Between a tiller's gearbox and the stay that braces it to the frame, a gap is left that comes out anywhere from 1 to 7 mm, because both sides hang on welded parts. Something must fill it, so that four M10 screws can pull the joint tight without straining the gearbox. The gearbox has a machined round pad 120 mm across, and the stay a flat flange 124 mm across; the screws sit on a 96 mm circle, at 45° to the vertical, and each clamps with about 25 kN. The joint is outdoors and vibrates, and each of the 400 machines a year needs one filler, chosen at assembly.

The filler must be hard and flat, so that the screws keep their tension; a soft packing would creep. I make it a plain ring of mild steel, laser-cut and painted on its edges only. Its two faces stay bare, and so does the stay's flange where the ring and the screw heads sit: the short screws stretch by only a few hundredths of a millimetre, and paint that creeps under them would cost much of their tension. The nominal one is 4 mm thick, the middle of the range, and the same outline is cut from sheet and plate from 1 to 7 mm.

The outside is 120 mm, the size of the gearbox pad, so nothing overhangs. The bore is 70 mm, which leaves a band 25 mm wide under the screws, where the clamping acts. The four 11 mm holes keep 7.5 mm of metal toward the bore and 6.5 mm toward the rim. Four screws at 25 kN press on about 7,100 mm², which is 14 MPa, so the ring will not settle.

The part in CadQuery (millimetres):

```python
"""Stay shim."""

from math import cos, radians, sin
import cadquery as cq


def polar(radius, angle, about=(0, 0)):
    return about[0] + radius * cos(radians(angle)), about[1] + radius * sin(radians(angle))


def ring(circle, count, start=0, about=(0, 0)):
    return [polar(circle / 2, start + k * 360 / count, about) for k in range(count)]


CLEAR = {6: 6.6, 8: 9, 10: 11, 12: 13, 16: 17, 22: 22.5}
STAY_BOSS = 120
STAY_BOLTS = ring(96, 4, 45)
STAY_SHIM = 4  # chosen from 1 to 7 at assembly, to take up the lengths of the welded parts; under 4 with M10x25 screws, from 4 up with M10x30

d = STAY_BOSS
bore = 70
t = STAY_SHIM
places = STAY_BOLTS
hole = CLEAR[10]

result = (
    cq.Workplane("XY")
    .circle(d / 2)
    .circle(bore / 2)
    .pushPoints(places)
    .circle(hole / 2)
    .extrude(t)
)
```
